The travelling head of our pipetting robot needs a wrap round its front and sides, to hide the drives and give a surface that can be wiped daily with 70% ethanol. The back is closed by the head's carrying plate. A separate lid and two floor pieces, each 1.5 mm thick, fit inside the wrap's ends and carry it.

Measure from the middle of the head and from the wrap's lower edge. The carrying plate's front face is 42 mm behind the middle. Inside are two motors whose outer faces stand 68.65 mm to either side and whose tops reach 315 mm. Two pipettes reach 31 mm to either side and 40 mm forward; their screw heads, up to 27 mm from the middle, reach 41.5 mm. A shelf has its front corners 67 mm out and 34 mm forward.

Outside, fixed ledges come within 74 mm of the middle at the ends of travel, and a frame member passes at 321 mm. It carries no load but handling. 150 a year.

There is little room between what the wrap covers and what it passes, so it has to be thin. I use 1.5 mm aluminium sheet, laser-cut, rolled and folded, then welded to its lid and floor and powder coated. The wrap weighs about 298 × 318 × 1.5 mm³ × 2.7 g/cm³ = 0.4 kg, which the head must carry along.

It is 142 mm wide outside. That leaves 0.85 mm to each motor inside and 3 mm to the ledges outside. At 318 mm high, its lid clears the motors by 1.5 mm and the frame member by 3 mm.

The front is a shallow arc that stands 7 mm further forward in the middle than at the sides. A flat front at the depth of the sides would run into the pipettes; the arc clears their screw heads by about 2 mm. It also stiffens the wide sheet.

The front corners have a 6 mm outside radius, easy to wipe and clear of the shelf. The back is open, and the sides end level with the carrying plate's front face.

The part in FreeCAD (millimetres):

```python
"""Head cover."""

import math

import FreeCAD as App
import Part
from FreeCAD import Vector

THIN = 1.5
HEAD_H = 318
HEAD_HALF = 71
HEAD_FRONT = -39
HEAD_BULGE = 7
HEAD_CORNER = 6
PLATE_Y = 42


def head_outline(inset):
    # centres of the front arc and of the right corner's arc
    front_r = (HEAD_HALF**2 + HEAD_BULGE**2) / (2 * HEAD_BULGE)
    front_y = HEAD_FRONT - HEAD_BULGE + front_r
    corner_x = HEAD_HALF - HEAD_CORNER
    corner_y = front_y - math.sqrt((front_r - HEAD_CORNER)**2 - corner_x**2)

    half = HEAD_HALF - inset
    corner_r = HEAD_CORNER - inset
    back = PLATE_Y + inset
    angle = math.atan2(corner_y - front_y, corner_x)

    def corner_point(side, a):
        return Vector(side * (corner_x + corner_r * math.cos(a)), corner_y + corner_r * math.sin(a), 0)

    front = Vector(0, front_y - front_r + inset, 0)
    right_back = Vector(half, back, 0)
    left_back = Vector(-half, back, 0)
    edges = [
        Part.Arc(corner_point(-1, angle), front, corner_point(1, angle)).toShape(),
        Part.Arc(corner_point(1, angle), corner_point(1, angle / 2), corner_point(1, 0)).toShape(),
        Part.LineSegment(corner_point(1, 0), right_back).toShape(),
        Part.LineSegment(right_back, left_back).toShape(),
        Part.LineSegment(left_back, corner_point(-1, 0)).toShape(),
        Part.Arc(corner_point(-1, 0), corner_point(-1, angle / 2), corner_point(-1, angle)).toShape(),
    ]
    return Part.Face(Part.Wire(edges))


outer = head_outline(0).extrude(Vector(0, 0, HEAD_H))
inner = head_outline(THIN).extrude(Vector(0, 0, HEAD_H))
cover = outer.cut(inner)

result = cover.removeSplitter()
Part.show(result)
```
